The playing surface of a classical guitar, under the strings and the player's fingertips.

- Datum: the line where neck meets body. The nut's face is 325 mm from it, toward the head.
- The neck is 62 mm wide at the datum and 52 at the nut. The body's top continues level with the neck.
- An 85 mm soundhole is centred 151.5 mm on the body side of the datum and must stay open.
- Frets divide a nominal 650 mm string into semitones, at least 16 of them.
- Fret wire is 2 mm wide, with a tang 0.6 thick and 1.5 deep and barbs 0.8 across.
- Board and neck together resist a steady 400 N string pull.
- Sweat, rubbing, and 30 to 70% humidity.
- 5,000 a year.

Rosewood is hard enough to take rubbing with no finish, so the board is left bare. It is flat and 5.5 mm thick. That leaves 3.8 mm under the fret slots and adds useful depth to the neck.

The outline carries the neck's taper on over the body and ends in an arc that follows the soundhole's edge. There is room for 18 frets. The 19th would fall 433.1 mm from the nut, 1 mm from the hole, with almost no wood behind it in the middle.

Each slot lies at 650 x (1 - 2^(-n/12)) from the nut, which puts the 12th at 325. All are cut from one datum with one 0.6 mm slitting saw, so errors don't add up. The slots are 1.7 deep, 0.2 more than the tang, which leaves room for glue below it. The barbs, 0.2 wider than the slot, bite into its walls. The slots run out at both edges, which lets the saw pass straight through.

CAD program (FreeCAD, mm):

```python
"""Fingerboard."""

import FreeCAD as App
import Part
from FreeCAD import Vector

HOLE_D, HOLE_Y = 85, -151.5
SCALE, FRETS = 650, range(1, 19)
NUT_Y, NUT_W, JOINT_W = SCALE / 2, 52, 62
BOARD_T = 5.5
KERF_W = 0.6
KERF_H = 1.7


def board_half(y):
    return (JOINT_W + (NUT_W - JOINT_W) * y / NUT_Y) / 2


def fret_y(number):
    return NUT_Y - SCALE * (1 - 2 ** (-number / 12))


half = [(board_half(y), y) for y in (HOLE_Y, NUT_Y)]
soundhole = Part.makeCylinder(HOLE_D / 2, BOARD_T, Vector(0, HOLE_Y, 0))
kerfs = [
    Part.makeBox(
        2 * JOINT_W,
        KERF_W,
        KERF_H,
        Vector(-JOINT_W, fret_y(n) - KERF_W / 2, BOARD_T - KERF_H),
    )
    for n in FRETS
]

outline = [Vector(x, y, 0) for x, y in half + [(-x, y) for x, y in half[::-1]]]
board = Part.Face(Part.makePolygon(outline + outline[:1])).extrude(Vector(0, 0, BOARD_T))
board = board.cut(soundhole).cut(kerfs)

result = board
Part.show(result)
```
